A vertical rod, 20 mm h6, guides the lifting deck of an AGV and must be held rigidly at its upper end, beside a tube of the deck frame. The tube is 30 mm square with 2 mm walls and 3 mm corner radii, and the rod's axis lies 20 mm from its side face. The deck sheet lies on the tube's top, so nothing may stand above that. Stopping a laden deck on a ramp can put 62 N m on the rod at the holder's lower face. The rod goes in from below and must end square to the deck frame, which is welded and painted. Two per vehicle make 400 a year.

Holding a rod square on a welded frame means finishing the bore after the welding. That asks for a plain block with enough steel round the hole: 40 × 40 mm S235 bar, sawn to length, welded to the tube, then bored square to the frame and reamed in the same clamping. A reamer alone would follow a hole that the weld has tilted.

The block is 24 mm high, exactly the flat part of the tube's side between its corner radii. The weld therefore runs on flat faces, and the top stays 3 mm below the deck sheet.

The bore is 19.96 mm, a press fit that needs no screw. Over 24 mm of length the 62 N m cause a peak pressure of 6 × 62,000 / (20 × 24²) = 32 MPa, which mild steel takes easily. A small countersink below leads the rod in, and 10 mm of wall remains round it.

The part in FreeCAD (millimetres):

```python
"""Guide socket. Welded to the side of a long tube over its whole height."""

import FreeCAD as App
import Part
from FreeCAD import Vector

TUBE = 30
TUBE_R = 3
PRESS_GRIP = 0.04
ROD_D = 20
SOCKET_W, SOCKET_H = 40, TUBE - 2 * TUBE_R
BORE_BREAK = 0.5

block = Part.makeBox(SOCKET_W, SOCKET_W, SOCKET_H, Vector(-SOCKET_W / 2, -SOCKET_W / 2, 0))
bore = Part.makeCylinder((ROD_D - PRESS_GRIP) / 2, SOCKET_H)

# 90 degree countersink at the bottom: the cone is as high as its radius
sink_r = ROD_D / 2 + BORE_BREAK
sink = Part.makeCone(sink_r, 0, sink_r)

result = block.cut(bore).cut(sink)
Part.show(result)
```
